Please design the sides of the enclosure of a small indoor transport robot; we need 150 a year.

Datum: middle of the floor panel's upper face, x to the rear, z up. Floor and top panel are each 480 (x) by 450 (y) and 1.5 thick, with 15 mm corner radii and 142 mm between their inner faces. Both have four notches in their edges at x ±240, y ±120, each 20.2 long and 1.5 deep. The floor's lower edge is chamfered 0.4 mm, and the top panel's upper edge is rounded to 1.5 mm. Reinforcing plates inside follow an outline of 476.8 by 446.8 and are joined to the sides.

The rear side carries two 22 mm panel devices at y −100 and +100, z 85. Each has an anti-turn lug 3 wide, reaching 12.7 above its axis.

The load deck stands on posts at three of the top corners, at x ±186, y ±205. They bear on the top panel, over 3 mm pads, 50 mm long, that are welded under it and, except at a 20 mm notch in the middle, to the sides. The worst case is 590 N, up or down, over 50 mm of upper edge. Hands touch the outside.

The sides have to space two panels, locate them and carry 590 N at a corner. Over 50 mm of 1.5 mm sheet that is only 590 / 75 = 8 MPa of direct stress, and such a strip, 142 mm high and hinged at both ends, buckles only at 1.4 kN. But the posts stand 19.25 mm inside the sheet's middle. That adds 590 × 19.25 = 11,400 N mm, and 50 mm of sheet alone would see 11,400 / 18.75 = 610 MPa, far above the 235 MPa at which it yields. So the top panel has to take this moment: merely hinged on the sides, it bears about 2π × 235 × 1.5² / 4 = 830 N at a point before it gives way, and the pads add to that. With panel and pads welded in, 1.5 mm S235 is enough for the sides, and it still welds easily. It also fits outside the inner plates' outline with 0.1 mm to spare.

Four separate sides would need four corner seams. One laser-cut strip, rolled at the corners to the panels' 15 mm radius, needs a single butt seam, which I put in the middle of the front, away from the panel devices.

Four tabs above and four below, 20 mm long, drop into the notches and set the panels square before welding. The lower ones pass the full 1.5 mm. The upper ones rise 0.8 mm, so weld can fill the notch above them. Their outer ends are chamfered 0.4 mm.

The rear has two 22.5 mm holes, each with a 3.2 mm notch upward for the device's lug. Powder coat follows welding.

The part in OpenSCAD (millimetres):

```openscad
// Wall.

$fn = 96;

SHEET = 1.5;
TENON = 20;
TENON_Y = 120;
TENON_RISE = 0.8;
EDGE_BREAK = 0.4;  // chamfer on the tabs' outer ends
SIDES = [-1, 1];
BOX_L = 480;
BOX_W = 450;
BOX_H = 145;
BOX_R = 15;
WALL_H = BOX_H - 2 * SHEET;
PANEL_HOLE = 22.5;  // IEC 60947-5-1 hole
PANEL_KEY = [3.2, 13];  // width and reach of its anti-turn notch
// charge socket and brake release switch in the rear wall
CHARGE_Y = -100;
RELEASE_Y = 100;
WALL_HOLE_Z = 85;
EPS = 0.01;

module rounded_rectangle(length, width, radius) {
    offset(r = radius)
        square([length - 2 * radius, width - 2 * radius], center = true);
}

// Plan of a sheet band with four corners; its butt seam lies in the middle of the front.
module band(length, width, radius) {
    difference() {
        rounded_rectangle(length, width, radius);
        rounded_rectangle(length - 2 * SHEET, width - 2 * SHEET, radius - SHEET);
    }
}

// Tab in the rear wall, centred on y = 0, with its outer ends chamfered.
module tenon() {
    inside = BOX_L / 2 - SHEET;
    outside = BOX_L / 2;
    bottom = -SHEET;
    top = WALL_H + TENON_RISE;

    // the tabs' ends follow the floor's chamfer and stand less than 0.1 mm proud of the top panel's rounded edge
    rotate([90, 0, 0])
        linear_extrude(TENON, center = true)
            polygon([
                [inside, bottom],
                [outside - EDGE_BREAK, bottom],
                [outside, bottom + EDGE_BREAK],
                [outside, top - EDGE_BREAK],
                [outside - EDGE_BREAK, top],
                [inside, top]
            ]);
}

module keyed_hole() {
    circle(d = PANEL_HOLE);
    translate([-PANEL_KEY[0] / 2, 0])
        square(PANEL_KEY);
}

module wall() {
    difference() {
        union() {
            linear_extrude(WALL_H)
                band(BOX_L, BOX_W, BOX_R);
            for (turn = [0, 180], y = SIDES)
                rotate([0, 0, turn])
                    translate([0, y * TENON_Y, 0])
                        tenon();
        }
        for (y = [CHARGE_Y, RELEASE_Y])
            translate([BOX_L / 2 - SHEET - EPS, y, WALL_HOLE_Z])
                rotate([90, 0, 90])
                    linear_extrude(SHEET + 2 * EPS)
                        keyed_hole();
    }
}

wall();
```
